- Carries one drive wheel and one front caster of a robot, and tilts so that both stay on the floor. One on each side; 4,000 a year.
- Datum: the pivot axis, at the middle of a fork 40 mm wide. The pin is 25 mm; no greasing.
- Wheel reducer: axis 200 behind, at pivot height. Its flange seats 12 outboard, with a 110 pilot and eight M6 on 128. The wheel's middle is 52 outboard.
- Caster: plate 96 across × 76 along, four M8 on 76 × 56, centred 125 ahead and 43 inboard, its top 10 below the pivot. It trails by 22.
- A fixed 20 mm pin, 55 ahead, must end the swing at about 3° each way.
- A lamp board crosses at 45° in front, 174 ahead at the middle of the fork.
- Load: 3.8 kN at the pivot; 1.5 from the wheel, 2.3 from the caster.

Three interfaces in different planes and a steady bending load suit one casting, in ductile iron. Pivot and reducer seat are bored in one set-up, so their axes stay parallel.

- The hub is 35.5 wide. Two flanged bronze bushes add 4, leaving 0.5 mm of play in the fork.
- The stop hole is 25.5 mm, which gives 2.9° each way round the 20 mm pin.
- The caster's shelf is 20 thick and centred on the pivot's height, with both faces milled. The part is therefore the same either way up, and one pattern serves left and right.
- Wheel and caster pull to opposite sides: 1.5 × 52 against 2.3 × 43 leaves 21 N·m to twist the bushes, or 72 with the caster sideways.
- The shelf's root is about 27 × 28 mm. With the caster swung forward, 2.3 kN × 68 mm bends it at about 45 MPa, and the 43 mm offset twists it at 23.
- The shelf's outer front corner is cut at 45° to clear the lamp board.

CAD program (CadQuery, mm):

```python
"""Rocker."""

import math
import cadquery as cq

DRAFT = 1.5
ROOT_R = 2
CAST_ROOM = 3
WHEEL_D = 200
AXLE_Z = WHEEL_D / 2
ROCKER_X, ROCKER_T, ROCKER_RING, ROCKER_BORE, ROCKER_CIRCLE = 308, 24, 148, 110, 128
PIVOT_Y = -200
PIVOT_HUB = 56
FORK_W = 40
STOP_ARM = 55
STOP_ROOM = 25.5
FRONT_CASTER = (265, -325)
CASTER_Z = 90
CASTER_PLATE = (96, 76, 8)
CASTER_PITCH = (76, 56)
BUSH_FLANGE = 2
END_PLAY = 0.5
SIDES = (1, -1)
CENTRE = [(0, 0)]


def sin(a):
    return math.sin(math.radians(a))


def cos(a):
    return math.cos(math.radians(a))


def polar(radius, angle, about=(0, 0)):
    return about[0] + radius * cos(angle), about[1] + radius * sin(angle)


def heading(a, b):
    return math.degrees(math.atan2(b[1] - a[1], b[0] - a[0]))


def arm_outline(a, b, d_a, d_b):
    """Two circles and the tangents between them."""
    way, spread = heading(a, b), math.degrees(math.acos((d_a - d_b) / 2 / math.dist(a, b)))
    return (
        cq.Workplane("XY")
        .moveTo(*polar(d_a / 2, way - spread, a))
        .lineTo(*polar(d_b / 2, way - spread, b))
        .threePointArc(polar(d_b / 2, way, b), polar(d_b / 2, way + spread, b))
        .lineTo(*polar(d_a / 2, way + spread, a))
        .threePointArc(polar(d_a / 2, way + 180, a), polar(d_a / 2, way - spread, a))
        .close()
    )


SHELF_X, SHELF_Z, SHELF_T = FRONT_CASTER[1] - PIVOT_Y, FRONT_CASTER[0] - ROCKER_X, 2 * (AXLE_Z - CASTER_Z)
SHELF_L, PIVOT_BUSH_D, PIVOT_FACE, PIVOT_W = CASTER_PLATE[1] + 6, 30, 46, FORK_W - 2 * BUSH_FLANGE - END_PLAY


def rocker_casting():
    """The pivot is the origin; the wheel lies on +x, outboard is +z and height runs along y. It is symmetric about y = 0, so one casting serves both sides."""
    shelf = cq.Sketch().rect(SHELF_L + 10, SHELF_T + 8).vertices().fillet(3)
    rocker = cq.Workplane("XY")
    for way in SIDES:
        shelf_end = ROCKER_T / 2 if way > 0 else SHELF_Z - CASTER_PLATE[0] / 2
        rocker = (
            rocker
            .union(arm_outline((0, 0), (-PIVOT_Y, 0), PIVOT_HUB - 4, ROCKER_RING - 40).extrude(way * (ROCKER_T / 2 - 2), taper=DRAFT))
            .union(arm_outline((0, 0), (-STOP_ARM, 0), PIVOT_HUB, PIVOT_HUB - 4).extrude(way * (PIVOT_W / 2 - CAST_ROOM), taper=DRAFT))
            .union(cq.Workplane("XY").circle(PIVOT_FACE / 2).extrude(way * PIVOT_W / 2, taper=DRAFT))
            .union(cq.Workplane("XY", origin=(-PIVOT_Y, 0, 0)).circle(ROCKER_RING / 2).extrude(way * ROCKER_T / 2, taper=DRAFT))
            .union(cq.Workplane("XY", origin=(SHELF_X + 5, 0, 0)).placeSketch(shelf).extrude(shelf_end, taper=DRAFT))
        )

    # the arm's faces run into the ring and the hub with rounded roots
    rocker = (
        rocker.edges()
        .filter(lambda e: e.geomType() != "LINE" and abs(abs(e.Center().z) - (ROCKER_T / 2 - 2)) < 0.01)
        .fillet(ROOT_R)
    )

    # the shelf's corner clears the light board
    x = SHELF_X - SHELF_L / 2 - 1
    corner = (
        cq.Workplane("XZ", origin=(0, SHELF_T, 0))
        .polyline([(x, 0), (x + ROCKER_T, ROCKER_T), (x, ROCKER_T)])
        .close()
        .extrude(2 * SHELF_T)
    )
    return rocker.cut(corner)


shelf_faces = (
    cq.Workplane("XY", origin=(0, 0, -100))
    .pushPoints([(SHELF_X - 5, way * SHELF_T) for way in SIDES])
    .rect(SHELF_L + 10, SHELF_T)
    .extrude(120)
)

rocker = (
    rocker_casting()
    .cut(shelf_faces)
    # pivot, stop and wheel bores, and the wheel's bolt circle
    .copyWorkplane(cq.Workplane("XY", origin=(0, 0, PIVOT_W / 2)))
    .pushPoints(CENTRE)
    .hole(PIVOT_BUSH_D)
    .pushPoints([(-STOP_ARM, 0)])
    .hole(STOP_ROOM)
    .pushPoints([(-PIVOT_Y, 0)])
    .hole(ROCKER_BORE)
    .pushPoints([polar(ROCKER_CIRCLE / 2, 22.5 + 45 * k, (-PIVOT_Y, 0)) for k in range(8)])
    .hole(6.6)
    # M8 holes for the caster plate
    .copyWorkplane(cq.Workplane("XZ", origin=(SHELF_X, -SHELF_T / 2, SHELF_Z)))
    .rarray(CASTER_PITCH[1], CASTER_PITCH[0], 2, 2)
    .hole(8)
)

result = rocker
```
